The crane picks up our 2,700 kg underwater vehicle by an eye that stands clear of the hull. You design the column under that eye, one a year.

Take the top of the lifting beam's lid as zero. The lid is titanium, 15 thick, with four 17.5 mm holes on a 68 circle, reached from below. At height 250 a titanium disc, 204 across, is welded on; the eye's plate on top of it is 96 wide at its foot.

Plug sockets on the lid begin 80 from the column's axis, and hands must reach them.

The pull is 80 kN straight up, three times the vehicle's weight. The column stands in the open sea on every dive and is knocked by hooks on deck.

Disc and lid are titanium, so the post is too: grade 2 welds to the disc and makes no galvanic pair with either. It is turned from bar, from both ends.

Strength is not what sizes it. At the 96 mm neck, 80,000 / 7,238 = 11 MPa. The neck is as wide as the eye's foot, so the pull runs straight down. The base is 136 across, which seats the four screws broadly and leaves 12 mm to the sockets. The body above it is 144, still 8 mm clear of them.

Four M16 threads, 30 deep, take screws from under the lid. Each carries 20 kN, or 127 MPa on 157 mm².

Four windows, 56 x 84, are milled into the body up to 20 deep. They take out about 1.5 kg and leave some 12,200 mm² of section, which is more than the neck has.

The model, in CadQuery:

```python
"""Lifting post."""

import math
import cadquery as cq

POST_H = 250
POST_WINDOW, POST_WINDOW_R, POST_WINDOW_Z = (56, 84, 9), 52, 139
PITCH = {3: 0.5, 4: 0.7, 5: 0.8, 6: 1, 8: 1.25, 10: 1.5, 12: 1.75, 16: 2, 20: 2.5, 24: 3}
TAP_DRILL = {3: 2.5, 4: 3.3, 5: 4.2, 6: 5, 8: 6.8, 10: 8.5, 12: 10.2, 16: 14, 20: 17.5, 24: 21}


def turned(profile):
    """A turned piece from its section's (radius, z) corners."""
    return cq.Workplane("XZ").polyline(profile).close().revolve(360, (0, 0), (0, 1))


def tapped(m, depth):
    """A tapped hole that runs up from z = 0."""
    core, end = TAP_DRILL[m] / 2, depth + 3 * PITCH[m]
    return turned([(0, 0), (m / 2, 0), (m / 2, depth), (core, depth), (core, end), (0, end + 0.6 * core)])


# The 2 and 3 mm chamfers meet 45 degree cones
c = math.sqrt(0.5)
post = turned([
    (0, 0),
    (67, 0), (68, 1),
    (68, 82), (68 + 2 * c, 84 + 2 * c),
    (72, 88),
    (72, 187), (72 - 3 * c, 190 + 3 * c),
    (48, 214),
    (48, POST_H - 1), (47, POST_H),
    (0, POST_H),
])

screw = tapped(16, 30).val()
post = post.cut(cq.Workplane("XY").polarArray(34, 45, 360, 4).eachpoint(lambda loc: screw.moved(loc)))

width, height, corner = POST_WINDOW
window = (
    cq.Workplane("XY")
    .box(30, width, height, centered=(False, True, True))
    .edges("|X")
    .fillet(corner)
    .translate((POST_WINDOW_R, 0, POST_WINDOW_Z))
)
for a in range(0, 360, 90):
    post = post.cut(window.rotate((0, 0, 0), (0, 0, 1), a))

result = post
```
